Behind the earthed front panel of a plasma cutter, a live M12 stud is drawn tight by a nut. This part sits between nut and panel and insulates the stud there. Distances count from the panel's rear face.

- 8,000 a year, two to a machine.
- The panel is 1 mm thick. Its hole is a 20.8 mm square with corners cut by a 25.4 mm circle.
- A bush in front fills the hole and stands 0.5 mm out behind the panel. Round the stud it leaves a bore that reaches 8.5 mm forward and narrows from 16.4 to 16.1 mm.
- The brass nut is 18 mm across flats, 20.8 mm over its corners, and presses on this part from behind.
- Ignition pulses are estimated at 9 kV. Between brass and panel a spark must find at least 11 mm, through air or along surfaces.
- The stud carries 40 A and gets warm. Cooling air brings some dust.

With a flat washer here, a spark could slip through the joint from the stud to the edge of the hole, only 10.4 - 6 = 4.4 mm away. So the backer has a sleeve that reaches 8 mm forward into the bush. The way round its tip, back along it and past the bush's end is 1.8 + 8.5 + 2 + 0.5 = 12.8 mm.

The flange is 28 mm across and 8 mm thick. From the nut's corners a spark has about 3.4 mm to the rim and 8 mm down it, or 11.2 mm over the rounded edge. At 7 mm thick that would fall below the required 11 mm.

A recess 25.4 mm wide and 1 mm deep clears the bush's end, so the nut's pull goes through the rim into the panel and clamps it.

The piece is compression moulded in phenolic, which keeps its thickness under a tight nut on a warm stud. The sleeve tapers from 16 to 15.6 mm and the bore from 12.9 to 12.3 mm, to release from the mould.

CAD program (build123d, mm):

```python
"""Socket backer; z = 0 lies on the panel's rear face, and z points back to the nut.

Its sleeve reaches forward into the bush, so that a spark has 12.8 to go from the stud to the panel.
"""

from build123d import *

SEAT_R = 0.4
BUSH_D = 28
BUSH_SPIGOT = 25
BACKER_L = 8
STUD_THREAD = 12
BACKER_SLEEVE_D = 16
BACKER_SLEEVE_L = 8


def outline(points, plane=Plane.XY):
    """A closed outline; a corner (u, v, r) is rounded to r."""
    with BuildSketch(plane) as sketch:
        Polygon(*[p[:2] for p in points], align=None)
        for u, v, r in (p for p in points if len(p) == 3):
            fillet(sketch.vertices().sort_by_distance((u, v, 0))[0], r)
    return sketch.sketch


def turned(points, mode=Mode.ADD):
    """Revolves a half section of (radius, z) about z."""
    revolve(outline(points, Plane.XZ), Axis.Z, mode=mode)


recess, sleeve, bore = BUSH_SPIGOT / 2 + 0.2, BACKER_SLEEVE_D / 2, STUD_THREAD / 2 + 0.15
with BuildPart() as part:
    turned([(recess, 0), (BUSH_D / 2, 0), (BUSH_D / 2 - 0.2, BACKER_L, 0.5), (bore + 0.3, BACKER_L), (bore, -BACKER_SLEEVE_L), (sleeve - 0.2, -BACKER_SLEEVE_L),
            (sleeve, 1, SEAT_R), (recess - 0.05, 1, SEAT_R)])

result = part.part
```
